We need the ball of the thumb for a prosthetic hand: a cover that hides the thumb's swivel and its cable.

X runs to the fingertips, Y to the thumb side, Z out of the back. The cover meets a flat plate at z = −24 from the palm side. The plate starts at x = 44; behind it the cover lies under the socket's rounded palm, which reaches down to z = −26.5. The plate has countersunk holes at (48, 7.6) and (73, 23) for 2.2 mm tapping screws, which reach 4.5 mm past it. The swivel's axis runs along X at y = 22, z = −34.5. Its bracket is 14 mm wide, from x = 38 to 63.3, and its bolt, with a 5.7 mm head, comes out rearward. The cable's clip stands 2.7 mm out of the thumb's inner side, and the cable enters the plate at (73, 12.5) through a grommet 7 mm wide.

The thumb, 17.6 mm wide, swings 90° about that axis, from 6° inward of straight down out to the thumb side. It sweeps x = 39.5 to 88 out to 30 mm radius; ahead of x = 68.5 the sweep starts 9 to 11 mm from the axis. A 17 × 10 mm grip pad needs a flat at (77, 17.8, −31), facing forward and down, 60° from the plate's plane. Make 100 a year.

The shape is a rounded mound with a large opening where the thumb sweeps. Printing in resin makes both in one piece, without a mould, and takes paint.

- The mound runs from x = 31 to 81 and down to about z = −42, level with the bracket's lowest point.
- The wall is 1.5 mm thick.
- The opening is the thumb's own sweep, with 12.2 mm to the inner side when the thumb points down. That is 3.4 mm more than half its width.
- The thumb-side flank is also cut away beside the rear of the bracket.
- Two 4.6 mm posts stand over the plate's holes. Their 1.9 mm pilots are 5.4 mm deep, for 4.5 mm of screw. The cut that clears the socket's palm ends at x = 44, where the plate starts, so that rim and posts reach z = −24. The palm's full shape would cut on under the plate to about x = 51, and leave a gap of 0.6 mm at the rear hole and 1.5 mm at the plate's rear edge. That screw would then hold in only 3.9 mm and strain the cover as it draws the post up.
- A 6.3 mm hole in line with the swivel lets the bolt out without taking the cover off.
- The front is cut flat at 60° for the grip pad, and the wall keeps its 1.5 mm behind it.

The model, in FreeCAD:

```python
"""Thenar cover. The ball of the thumb: it hides the swivel and the thumb's lead, is open where the thumb swings, and has a flat for a grip pad."""

import math
import FreeCAD as App
import Part
from FreeCAD import Vector

FAR = 200  # a cut that goes right through
PRINT_GAP = 0.2
TAPPING_PILOT = 1.9
DIGIT_HALF = 8.8
SWING_RANGE = 90
PARTING = -4
HAND = [(8, -26.6, 33.3, -26, 24.5, (2.5, 3), PARTING), (20, -29, 33.8, -26, 26, (2.5, 3), PARTING),
        (36, -33.5, 34.4, -26.5, 27.5, (2.6, 3.4), PARTING), (55, -38, 37, -23.5, 27.5, (2.9, 5), PARTING),
        (72, -43, 41, -23.5, 25.5, (3.4, 6), PARTING), (86, -47, 43, -23.5, 22.5, (4.2, 6), PARTING),
        (102, -50.5, 43.5, -23.5, 19, (5, 6), PARTING), (122, -52.5, 43.5, -23.5, 15.5, (6, 6), PARTING)]
FRAME_TOP = -22
SHEET = 2
PLATE_REAR = 44  # the plate starts here, and the socket's palm ends
SWING_AT = Vector(52, 22, -34.5)
THUMB_TILT = 6
CARRIER_REAR = -11
CARRIER_FRONT = 6
BOLT_HEAD_D = 5.7
BRACKET_HALF = 7
FRICTION_THICK = 1
LUG_PLAY = 0.3
DISC_FITTED = 0.75
DISCS = 4
SLEEVE_X = CARRIER_FRONT + DISCS * DISC_FITTED
BRACKET_INSIDE = (CARRIER_REAR - FRICTION_THICK, SLEEVE_X + LUG_PLAY)
BRACKET_TOP = FRAME_TOP - SHEET - SWING_AT.z
PALM = FRAME_TOP - SHEET
THENAR = [(31, 13, 23, -29, 0, 2.4, PALM), (37, 7.5, 28, -41.5, 0, 2.6, PALM), (46, 4.5, 30, -44, 0, 3, PALM),
          (58, 4.5, 30, -42, 0, 3.2, PALM), (86, 6, 29.5, -39, 0, 3.6, PALM)]
THENAR_DOME, THENAR_WALL, THENAR_SCREWS = 12, 1.5, [(48, 7.6), (73, 23)]
THENAR_PAD_AT, THENAR_PAD_SLOPE = Vector(77, 17.8, -31), 60
THUMB_SWEEP = [(-12.5, 0), (-12.5, 30), (36, 30), (36, 11), (16.5, 9), (16.5, 0)]  # along and from the swing axis
POST_D = 4.6
OPPOSED = App.Rotation(Vector(1, 0, 0), -THUMB_TILT)
THENAR_PAD_SEAT = App.Placement(THENAR_PAD_AT, App.Rotation(Vector(0, 1, 0), 180 - THENAR_PAD_SLOPE))


def running(steps):
    """The running total of steps, from 0."""
    totals = [0]
    for step in steps:
        totals.append(totals[-1] + step)
    return totals


def spline(points, first, last):
    """A smooth cubic through points, one unit of parameter apart, with the given end derivatives."""
    count = len(points)
    slopes = [first] + [Vector()] * (count - 2) + [last]
    for _ in range(30):  # each pass leaves at most a quarter of the error
        for i in range(1, count - 1):
            slopes[i] = ((points[i + 1] - points[i - 1]) * 3 - slopes[i - 1] - slopes[i + 1]) * 0.25
    poles = [points[0], points[0] + first * (1 / 3)]
    for i in range(1, count - 1):
        poles.append(points[i] * 2 - points[i + 1] + (slopes[i] * 2 + slopes[i + 1]) * (1 / 3))
    poles += [points[-1] - last * (1 / 3), points[-1]]
    curve = Part.BSplineCurve()
    curve.buildFromPolesMultsKnots(poles, [4] + [1] * (count - 2) + [4], [float(k) for k in range(count)], False, 3)
    return curve


def section(x, y0, y1, z0, n, mid):
    """The outline across X at x, from mid down to z0. n: 2 an ellipse, 6 nearly square."""
    y, half, fine = (y0 + y1) / 2, (y1 - y0) / 2, []
    for k in range(401):
        t = k * math.pi / 400
        rise = math.sin(t) ** (2 / n) if 0 < k < 400 else 0
        across = math.copysign(abs(math.cos(t)) ** (2 / n), math.cos(t))
        fine.append(Vector(x, y + half * across, mid + (z0 - mid) * rise))
    run = running([(b - a).Length for a, b in zip(fine, fine[1:])])
    step = run[-1] / 12
    points = [fine[0]]
    for k in range(1, 12):
        s = k * step
        i = sum(r <= s for r in run) - 1
        points.append(fine[i] + (fine[i + 1] - fine[i]) * ((s - run[i]) / (run[i + 1] - run[i])))
    points.append(fine[-1])
    curve = spline(points, Vector(0, 0, -step), Vector(0, 0, step))
    return Part.Wire([curve.toShape(), Part.LineSegment(points[-1], points[0]).toShape()])


def domed(row, depth):
    """Rows that close the last row over depth."""
    x, y0, y1, z0, z1, n, mid = row
    y = (y0 + y1) / 2
    return [(x - depth * (1 - math.sqrt(1 - f * f)), y + (y0 - y) * f, y + (y1 - y) * f,
             mid + (z0 - mid) * f, mid + (z1 - mid) * f, n, mid)
            for f in (1, 0.97, 0.93, 0.87, 0.8, 0.7, 0.6, 0.5, 0.4, 0.3, 0.2, 0.12)]


def even(rows, count=20):
    """Rows at even steps, on curves that pass through the given ones and never overshoot them."""
    flat = [(*r[:5], r[5][1] if isinstance(r[5], tuple) else r[5], r[6]) for r in rows]
    pairs = list(zip(flat, flat[1:]))
    steps = [math.hypot(b[0] - a[0], max(abs(v - u) for u, v in zip(a[1:5], b[1:5]))) for a, b in pairs]
    rates = [[(v - u) / h for u, v in zip(a, b)] for (a, b), h in zip(pairs, steps)]
    inner = [[2 * p * q / (p + q) if p * q > 0 else 0 for p, q in zip(a, b)] for a, b in zip(rates, rates[1:])]
    slopes, starts, out = [rates[0], *inner, rates[-1]], running(steps), []
    for i in range(count):
        s = i * starts[-1] / (count - 1)
        k = min(sum(start <= s for start in starts), len(steps)) - 1
        t, h = (s - starts[k]) / steps[k], steps[k]
        out.append([(1 - t) ** 2 * ((1 + 2 * t) * a + t * h * p) + t * t * ((3 - 2 * t) * b + (t - 1) * h * q)
                    for a, b, p, q in zip(*pairs[k], slopes[k], slopes[k + 1])])
    return out


def body(rows, inset=0.0, dome=0.0):
    """A smooth solid along X through rows, below their widest line, set in (or out, if negative) by inset.
    An inset one reaches 1 past that line."""
    rows = [(x, y0 + inset, y1 - inset, z0 + inset, z1 - inset, n, mid + (1 if inset > 0 else 0))
            for x, y0, y1, z0, z1, n, mid in rows]
    if dome:
        rows[-1:] = domed((rows[-1][0] - inset, *rows[-1][1:]), dome - inset)
    wires = [section(x, y0, y1, z0, n, mid) for x, y0, y1, z0, z1, n, mid in even(rows)]
    return Part.makeLoft(wires, True, False, False, 8)


def block(x0, x1, half, z0, z1):
    return Part.makeBox(x1 - x0, 2 * half, z1 - z0, Vector(x0, -half, z0))


def beyond_thenar_pad(inset=0.0):
    return block(-FAR, FAR, FAR, -inset, FAR).transformed(THENAR_PAD_SEAT.toMatrix())


sweep_of_thumb = Part.Face(Part.makePolygon([Vector(x, y, 0) for x, y in THUMB_SWEEP + THUMB_SWEEP[:1]]))

room = body([(THENAR[0][0] + 3, 11.5, 24.5, -33, *THENAR[0][4:]), (THENAR[1][0] + 1, *THENAR[1][1:]), *THENAR[2:]],
            THENAR_WALL, THENAR_DOME)
room = room.cut(beyond_thenar_pad(THENAR_WALL))
for x, y in THENAR_SCREWS:
    room = room.cut(Part.makeCylinder(POST_D / 2, FAR, Vector(x, y, PALM + 1), Vector(0, 0, -1)))

cover = body(THENAR, dome=THENAR_DOME)
cover = cover.cut(room).cut(beyond_thenar_pad())
# only behind the plate, so that rim and posts meet the plate itself
cover = cover.cut(body(HAND, -PRINT_GAP).common(block(0, PLATE_REAR, FAR, -FAR, FAR)))
for x, y in THENAR_SCREWS:
    cover = cover.cut(Part.makeCylinder(TAPPING_PILOT / 2, 5.4, Vector(x, y, PALM), Vector(0, 0, -1)))
# the swivel bolt is reached, and comes out, this way
cover = cover.cut(Part.makeCylinder(BOLT_HEAD_D / 2 + 0.3, FAR, SWING_AT, Vector(-1, 0, 0)))

hanging = sweep_of_thumb.rotated(Vector(0, 0, 0), Vector(1, 0, 0), -90)
opening = hanging.revolve(Vector(0, 0, 0), Vector(1, 0, 0), SWING_RANGE)
opening = opening.fuse(hanging.extrude(Vector(0, -(DIGIT_HALF + 3.4), 0)))
opening = opening.fuse(sweep_of_thumb.extrude(Vector(0, 0, 2 * BRACKET_TOP))).removeSplitter()
cover = cover.cut(opening.transformed(App.Placement(SWING_AT, OPPOSED).toMatrix()))

lug = BRACKET_HALF + 2 * PRINT_GAP
lug_room = block(BRACKET_INSIDE[0] - SHEET - PRINT_GAP, 0, 2 * lug, -2 * lug, FAR)
cover = cover.cut(lug_room.translated(SWING_AT + Vector(0, lug, 0)))

result = cover.removeSplitter()
Part.show(result)
```
